A motor drive board in a robot joint makes up to 5.4 W in its power stage and has no air flow. The heat must get into the metal carrier beneath it. Heights count from the carrier's surface, x from the joint's axis.

- Board underside at 7. The hot area runs from x = 12 to 31.5 and 14 mm to each side.
- A soft insulating pad, 1.5 mm thick, 3 W/mK, goes against the board and should be squeezed to 1.2.
- On the carrier stands a round boss: 18 mm radius up to 4.4, 22 mm radius up to 1.6. A screw tip reaches 1.8 at x = 21.7, 12.5 mm to one side.
- Fixing: two 2.4 mm holes in the 2.6 mm carrier at x = 29, 7 mm to each side, for M2 × 6 screws from below.
- 1,400 a year.

The hot area overlaps the boss, so the bridge has to stand on the carrier outside it and reach inward over it. I mill it from 6061-T6, which conducts well, then tumble off the burrs.

It covers the whole hot area, 19.5 × 28 mm, with its top at 5.8 mm to leave the pad 1.2 mm. The pad then costs 0.0012 / (3 × 0.0195 × 0.028) = 0.73 K/W, or 4 K at 5.4 W.

The underside rises in two steps. From x = 23.5 outward it stands on the carrier, 8 mm wide. Further in it lifts to 2.5 mm, which clears the screw tip by 0.7 mm, and inside 18.5 mm to 4.7 mm, over the top of the boss. Each part stays as thick as its obstacle allows, because the heat has to travel outward through it.

Two M2 threads in the foot pull it flat on the carrier, where the heat leaves.

The model, in CadQuery:

```python
"""Heat bridge. It leads the heat of the board's power stage from the insulating pad into the carrier: about 3 K a watt from the board to the joint's housing, which holds the carrier."""

import cadquery as cq

BOARD_PILLAR = 7
BRIDGE_X, BRIDGE_W, BRIDGE_STEPS = (12, 31.5), 28, ((18.5, 4.7), (23.5, 2.5))  # under the power stage; its steps clear the carrier's boss and the screw tip
BRIDGE_SCREWS = [(-29, 7), (-29, -7)]  # as seen from under the carrier, so x changes its sign in the bridge
GAP_PAD_FITTED = 1.2

(inner, outer), ((x1, z1), (x2, z2)), top = BRIDGE_X, BRIDGE_STEPS, BOARD_PILLAR - GAP_PAD_FITTED
bridge = (
    cq.Workplane("XZ")
    .polyline([(inner, z1), (x1, z1), (x1, z2), (x2, z2), (x2, 0), (outer, 0), (outer, top), (inner, top)])
    .close()
    .extrude(BRIDGE_W / 2, both=True)
    .faces(">Z")
    .workplane(origin=(0, 0, top))
    .pushPoints([(-x, y) for x, y in BRIDGE_SCREWS])
    .hole(2)
)

result = bridge
```
